Three of these link the sun to the fixed ring in a valve actuator's gearbox, so we need 4,500 a year. The teeth are module 0.5 at 20 degrees. The sun has 18 teeth and the ring 54, and each planet's axis lies 9 mm from theirs. It turns freely on a hardened 4 mm dowel. A steel disc in front and a steel washer behind leave 6.4 mm between them. Sun and ring are toothed over that whole width, less 0.5 mm at most.

Each mesh carries up to 30 N when the motor stalls, which happens at the end of every stroke. A stroke turns the planet 108 degrees on its dowel and the next one turns it back, 500,000 strokes in all. Grease is packed in once, for life.

The centre distance settles the tooth count: 2 × 9 / 0.5 - 18 = 18 teeth, 10 mm over the tips. A width of 6 mm leaves 0.4 mm of end float.

Strength is no issue. The root sees about 30 N / (6 × 0.5 × 0.31) = 32 MPa. Wear is, because the planet swings through less than a third of a turn and the same teeth take every stall. So it is 16MnCr5, case-hardened.

The blank is turned and its bore reamed, and the teeth are hobbed on that bore, which keeps them true to it. After hardening the bore is ground to 4.04 mm, a running clearance of 0.04 on the dowel. The teeth are thinned by 0.03 mm for backlash, and 0.3 mm chamfers break the ends. Both faces are alike, so it fits either way round.

The model, in CadQuery:

```python
"""Planet gear."""

import math
import cadquery as cq

EDGE = 0.3  # lead-in and broken edge
MODULE, PRESSURE_ANGLE, BACKLASH = 0.5, 20, 0.03
SUN_TEETH = 18
PLANET_TEETH = 18
GEAR_D = MODULE * (SUN_TEETH + 2)
PLANET_W = 6
PLANET_BORE = 4.04


def tan(degrees):
    return math.tan(math.radians(degrees))


def polar(radius, degrees):
    return radius * math.cos(math.radians(degrees)), radius * math.sin(math.radians(degrees))


def flank(teeth, radius, thicker):
    """Half the angle that an involute tooth spans at that radius."""
    pitch = MODULE * teeth / 2
    base = pitch * math.cos(math.radians(PRESSURE_ANGLE))
    roll = math.acos(min(base / radius, 1))
    involute = tan(PRESSURE_ANGLE) - math.radians(PRESSURE_ANGLE) - math.tan(roll) + roll
    return math.degrees((math.pi * MODULE / 2 + thicker) / (2 * pitch) + involute)


def toothed(teeth, low, high, thicker):
    """An involute outline between two radii, with a tooth on +x."""
    start = max(low, MODULE * teeth / 2 * math.cos(math.radians(PRESSURE_ANGLE)))
    radii = [start + (high - start) * part for part in (0, 0.08, 0.25, 0.55, 1)]
    step = 360 / teeth
    foot, tip = flank(teeth, start, thicker), flank(teeth, high, thicker)
    outline = cq.Workplane("XY").moveTo(*polar(low, -foot))
    for k in range(teeth):
        turn = k * step
        rising, falling = [
            [polar(r, turn + side * flank(teeth, r, thicker)) for r in radii] for side in (-1, 1)
        ]
        if start > low:
            outline = outline.lineTo(*rising[0])
        outline = (
            outline.spline(rising[1:], includeCurrent=True)
            .threePointArc(polar(high, turn), polar(high, turn + tip))
            .spline(falling[-2::-1], includeCurrent=True)
        )
        if start > low:
            outline = outline.lineTo(*polar(low, turn + foot))
        outline = outline.threePointArc(polar(low, turn + step / 2), polar(low, turn + step - foot))
    return outline.close()


def spur(teeth):
    return toothed(teeth, MODULE * (teeth / 2 - 1.25), MODULE * (teeth / 2 + 1), -BACKLASH)


planet = (
    cq.Workplane("XY")
    .circle(GEAR_D / 2)
    .circle(PLANET_BORE / 2)
    .extrude(PLANET_W)
    .edges("%CIRCLE")
    .chamfer(EDGE)
    .intersect(spur(PLANET_TEETH).extrude(PLANET_W))
)

result = planet
```
